A propeller motor turns at 16,600 rpm on this shaft, which must be replaceable after a crash.
- Datum: motor axis and its mounting face, z up, in mm.
- Bearings with a 5 bore at z 1 to 6 and z 17 to 22. Their inner rings are 6.9 outside, and the shaft must slide out of them.
- The rotor's hub, with a 6 bore, is pressed on from z 24 to 29.
- The propeller, with a 5 bore, sits from z 29 to 38 under an M5 × 0.8 locknut 7.1 high, tightened to 2 N m.
- An M3 screw with a washer holds the shaft from below, without jamming the bearings.
- The propeller lifts with 27 N. Its torque comes straight from the rotor's hub.
- Dust and damp grass; 1,600 a year.

The nut sets the worst load. At 2 N m it pulls with about 2,000 N on the 9.3 mm² that the thread and bore leave, or 215 MPa. Hardened 420 stainless bears that easily and resists damp.

The shaft is turned, hardened and ground. The journal is 4.99 mm, to slide in the bearings; the hub seat is 6.03 mm, to press into the rotor. A collar between them, 7.8 mm across, carries the hub at z 24. It steps down to 6.8 mm at z 22, so that it touches only the inner ring. Two grooves, 0.9 mm wide, let the grinding wheel run out.

The lower end stops at z 0.9, which leaves 0.1 mm of end float when the washer is tight. A 2.5 mm bore runs right through and is the core hole for the M3 thread. The M5 thread is 12 mm long and the top stands 1.9 mm above the nut.

CAD program (build123d, mm):

```python
"""Shaft."""

from build123d import *

TUBE_H = 22
BEARING_Z = (1, 17)
ROOF_Z = 24
SEAT_Z = 29
SHAFT_D = 5
SHAFT_TOP = 47
HUB_BORE = 6
PRESS = 0.03
COLLAR_D = 7.8
COLLAR_STEP_D = 6.8
JOURNAL_D = SHAFT_D - 0.01  # g6, so that the shaft slides into its bearings
SHAFT_TAP, SHAFT_BORE, END_FLOAT = 7, 2.5, 0.1  # the end float keeps the shaft screw from jamming the bearings
SHAFT_END = BEARING_Z[0] - END_FLOAT


def section(points):
    """A half section (radius, z) to be revolved about z."""
    return Plane.XZ * Face(Wire.make_polygon(points))


SHAFT_UPPER = [(SHAFT_D / 2 - 0.6, SHAFT_TOP), (SHAFT_D / 2, SHAFT_TOP - 0.6), (SHAFT_D / 2, SEAT_Z - 0.3), (HUB_BORE / 2 - 0.2, SEAT_Z - 0.3), ((HUB_BORE + PRESS) / 2, SEAT_Z - 0.9),
               ((HUB_BORE + PRESS) / 2, ROOF_Z), (COLLAR_D / 2, ROOF_Z)]
SHAFT_LOWER = [(JOURNAL_D / 2 - 0.3, SHAFT_END), (JOURNAL_D / 2, SHAFT_END + 0.3), (JOURNAL_D / 2, TUBE_H), (COLLAR_STEP_D / 2, TUBE_H), (COLLAR_D / 2, TUBE_H + 0.5)]
RELIEF_W = 0.9
SHAFT_RELIEFS = [(SHAFT_D - 0.3, TUBE_H - RELIEF_W), (HUB_BORE - 0.3, ROOF_Z)]

bore = [(SHAFT_BORE / 2, SHAFT_TOP), (SHAFT_BORE / 2, SHAFT_END + SHAFT_TAP), (1.5, SHAFT_END + SHAFT_TAP), (1.5, SHAFT_END)]
with BuildPart() as part:
    revolve(section(SHAFT_LOWER + SHAFT_UPPER[::-1] + bore), Axis.Z)
    for d, z in SHAFT_RELIEFS:  # run-outs for the grinding wheel
        revolve(section([(d / 2, z), (COLLAR_D, z), (COLLAR_D, z + RELIEF_W), (d / 2, z + RELIEF_W)]), Axis.Z, mode=Mode.SUBTRACT)

result = part.part
```
